The only button of a battery floor toy is on its underside, and this is the piece that the finger presses. Take the inner face of the toy's 2 mm floor as zero, up being into the toy. The floor has an opening 14.4 × 9.4 mm with round ends. Centred above it hangs a 6 mm square push switch: its body ends 3 mm up and its plunger 2.1 mm up, with 0.25 mm of travel at 1.6 N. The ground is 7 mm below zero when the toy stands on its feet, and must never press the button. The piece may not fall out, nor hold the switch down at rest. It goes in from inside, before the switch; 60,000 a year.

With the switch close above, the cap needs no fastening. A flange 1.2 mm wide and 1.2 mm thick rests on the floor's inner face and can't pass the opening, and the switch keeps it from rising far. It is moulded in ABS.

The pressed part is 14 × 9 mm with round ends, which leaves 0.2 mm all round and stops it turning. It stands 0.9 mm proud of the underside, enough to feel, yet 4.1 mm clear of the ground. Its outer edge is rounded by 0.4 mm.

The back is hollowed to leave walls and face of 1.4 mm, so that the face doesn't sink as a solid one would. From the hollow a 2.6 mm stem rises to 1.6 mm above the floor's inner face. It is nearly twice as thick as the face and will leave a slight sink mark in the middle, which does no harm on the underside. The stem's height leaves 0.5 mm before the plunger, so tolerances can't hold the switch down. Full travel is 0.75 mm, and the flange then still clears the switch's body.

CAD program (FreeCAD, mm):

```python
"""Button cap. Here z counts up from the ground, so the inner face of the toy's floor lies at z = 7."""

import math
import FreeCAD as App
import Part
from FreeCAD import Vector

RIB_DRAFT = 0.5
WALL = 2
PAN_Z = 5
FLOOR_Z = PAN_Z + WALL
MAIN_Z = 13.4
BUTTON_L, BUTTON_W, BUTTON_Z, BUTTON_PLAY = 14, 9, 4.1, 0.5
TACT_H = 4.3


def post(d, z0, z1, draft=RIB_DRAFT):
    """Round post of diameter d at z0 that narrows toward z1, above it."""
    height = z1 - z0
    return Part.makeCone(d / 2, d / 2 - height * math.tan(math.radians(draft)), height, Vector(0, 0, z0))


def pad(outline, z0, z1):
    """The outline, drawn from z0 up to z1."""
    return outline.translated(Vector(0, 0, z0)).extrude(Vector(0, 0, z1 - z0))


def button_outline(grow=0):
    r = BUTTON_W / 2 + grow
    x = (BUTTON_L - BUTTON_W) / 2
    return Part.Face(Part.Wire([
        Part.LineSegment(Vector(-x, -r, 0), Vector(x, -r, 0)).toShape(),
        Part.Arc(Vector(x, -r, 0), Vector(x + r, 0, 0), Vector(x, r, 0)).toShape(),
        Part.LineSegment(Vector(x, r, 0), Vector(-x, r, 0)).toShape(),
        Part.Arc(Vector(-x, r, 0), Vector(-x - r, 0, 0), Vector(-x, -r, 0)).toShape(),
    ]))


cap = pad(button_outline(), BUTTON_Z, FLOOR_Z)
cap = cap.makeFillet(0.4, [e for e in cap.Edges if abs(e.CenterOfMass.z - BUTTON_Z) < 1e-3])
cap = cap.fuse(pad(button_outline(1.2), FLOOR_Z, FLOOR_Z + 1.2)).removeSplitter()
cap = cap.cut(pad(button_outline(-1.4), BUTTON_Z + 1.4, FLOOR_Z + 1.2))
cap = cap.fuse(post(2.6, BUTTON_Z + 1.4, MAIN_Z - TACT_H - BUTTON_PLAY)).removeSplitter()

result = cap
Part.show(result)
```
